The wheel of a small robot car has a rubber tyre on a hard centre. This is the centre. Take the gearbox's outer face as zero, positive outward.

The shaft is 3 mm, 2.5 mm over its flat, and ends at 9.27 mm. Round it a fixed bush, 3.9 mm across, stands out 0.6 mm; don't rub on it. The gearbox behind is 12 x 10 mm.

The tyre's mid-plane is at 4 mm. It is hollow and sits on two beads with a bore of 25.8 mm, each from 3.6 to 6.5 mm off that mid-plane. They must not creep together or slip. The tyre's sides reach 9.5 mm from the mid-plane.

A stalled motor gives 37 mN·m; the wheel carries 1 N. Dealers change wheels by hand, without tools or glue, and a wheel must not walk off in use. We make 8,000 a year.

With the tyre's middle only 4 mm from the gearbox, the hub has to be a hollow shell that the gearbox reaches into. That is a moulding, in PA6: 1.5 mm walls, open inward, with six spokes behind the face.

The bore has 0.03 mm of play on the shaft, and the flat carries the torque: about 50 N on 8.5 mm², or 6 MPa. Three ribs, which overlap the shaft by 0.07 mm, crush on it and hold the wheel with an estimated 30 N, still to be tested. A ledge in the bore stops on the shaft's end, which keeps the boss 0.7 mm off the bush.

The rim is 26.8 mm across, so the beads are stretched by 1 mm and grip. Between them stand a 30 mm flange and twelve lugs that reach 3.6 mm to each side, and the beads stop against these. The mould parts at the flange, with draft both ways. The open edge carries a ring of twelve low teeth.

CAD program (build123d, mm):

```python
"""Hub. Here z = 0 is the tyre's mid-plane, 4 mm out from the gearbox's outer face; z is positive outward."""

from math import cos, pi, radians, sin, tan
from build123d import *

ON_BASE = (Align.CENTER, Align.CENTER, Align.MIN)
HANGING = (Align.CENTER, Align.CENTER, Align.MAX)
DRAFT = 0.75
LEAN = tan(radians(DRAFT))
TRACK = 86
BEAD_Z = 3.6
HUB_D, HUB_W, HUB_WALL, HUB_DISH, HUB_DISH_D, HUB_EYE_D = 26.8, 13, 1.5, 0.2, 21.5, 7
HUB_TEETH, HUB_TOOTH_W, HUB_TOOTH_H = 12, 3.4, 1
HUB_BOSS_D, HUB_BOSS_Z, HUB_SPOKES, HUB_RIB = 6, -2.7, 6, 1  # the boss stands 0.7 off the gearbox's bush
HUB_FLANGE_D, HUB_FLANGE_T, HUB_LUGS = 30, 1.4, 12  # they keep the beads apart
HUB_PLAY, HUB_LEAD = 0.03, 0.4  # the bore slides on the shaft, and the flat carries the torque
CRUSH_RIBS, CRUSH_D, CRUSH_H, CRUSH_L = (70, 180, 290), 0.4, 0.07, 3.5  # three ribs crush on the shaft and hold about 30 N
HUB_STOP_T, HUB_STOP_HOLE = 0.7, 1.8  # a ledge in the bore stops on the shaft's end
MOTOR_X = 39
SHAFT_D = 3
SHAFT_FLAT = 2.5
SHAFT_L = 9.27
HUB_STOP_Z = MOTOR_X + SHAFT_L - TRACK / 2


def polar(r, angle):
    return r * cos(radians(angle)), r * sin(radians(angle))


def shaft_section(d, over_flat):
    with BuildSketch() as section:
        Circle(d / 2)
        with Locations((over_flat - d / 2, 0)):
            Rectangle(d, d, align=(Align.MIN, Align.CENTER), mode=Mode.SUBTRACT)
    return section.sketch


r, half, boss, flange = HUB_D / 2, HUB_W / 2, HUB_BOSS_D / 2, HUB_FLANGE_T / 2
inside, floor, mouth = r - HUB_WALL, half - HUB_DISH - HUB_WALL, -half - HUB_TOOTH_H
bore = shaft_section(SHAFT_D + HUB_PLAY, SHAFT_FLAT + HUB_PLAY)
with BuildPart() as hub:
    with BuildSketch(Plane.XZ) as section:
        Polygon((0, HUB_BOSS_Z), (boss, HUB_BOSS_Z), (boss + (floor - HUB_BOSS_Z) * LEAN, floor), (inside - (floor - mouth) * LEAN, floor),
                (inside, mouth), (r - 0.4, mouth), (r + mouth * LEAN, -half), (r, -flange), (HUB_FLANGE_D / 2, -flange), (HUB_FLANGE_D / 2, flange), (r, flange),
                (r - half * LEAN, half), (HUB_DISH_D / 2 + HUB_DISH, half), (HUB_DISH_D / 2, half - HUB_DISH), (HUB_EYE_D / 2 + HUB_DISH, half - HUB_DISH),
                (HUB_EYE_D / 2, half), (0, half), align=None)
        fillet([v for v in section.vertices() if abs(v.Y - floor) < 0.01], HUB_WALL / 3)
    revolve(axis=Axis.Z)
    # Ring of teeth on the open side
    with BuildSketch(Plane.XY.offset(mouth)):
        with PolarLocations(r, HUB_TEETH):
            Rectangle(4 * HUB_WALL, pi * HUB_D / HUB_TEETH - HUB_TOOTH_W)
    extrude(amount=HUB_TOOTH_H, mode=Mode.SUBTRACT)
    # Spokes behind the face
    with BuildSketch(Plane.XY.offset(floor)):
        with PolarLocations((boss + inside) / 2, HUB_SPOKES):
            Rectangle(inside - boss + 1, HUB_RIB + 0.1)
    extrude(amount=-floor, taper=DRAFT)
    # Lugs that the tyre's beads stop against
    with BuildSketch():
        with PolarLocations(HUB_FLANGE_D / 2 - 0.2, HUB_LUGS, start_angle=180 / HUB_LUGS):
            Rectangle(2, HUB_RIB + 0.2, align=(Align.MAX, Align.CENTER))
    extrude(amount=BEAD_Z, both=True, taper=DRAFT)
    # Bore for the N20's 3 mm D-shaft, with its stop, its ribs and its lead-in
    extrude(bore, amount=HUB_W, both=True, mode=Mode.SUBTRACT)
    with BuildSketch(Plane.XY.offset(HUB_STOP_Z)):
        Circle(boss)
        Circle(HUB_STOP_HOLE / 2, mode=Mode.SUBTRACT)
    extrude(amount=HUB_STOP_T)
    with Locations([(*polar(SHAFT_D / 2 - CRUSH_H + CRUSH_D / 2, angle), HUB_STOP_Z) for angle in CRUSH_RIBS]):
        Cylinder(CRUSH_D / 2, CRUSH_L, align=HANGING)
    with Locations((0, 0, HUB_BOSS_Z)):
        Cone(SHAFT_D / 2 + HUB_LEAD, SHAFT_D / 2 - 0.7, HUB_LEAD + 0.7, align=ON_BASE, mode=Mode.SUBTRACT)

result = hub.part
```
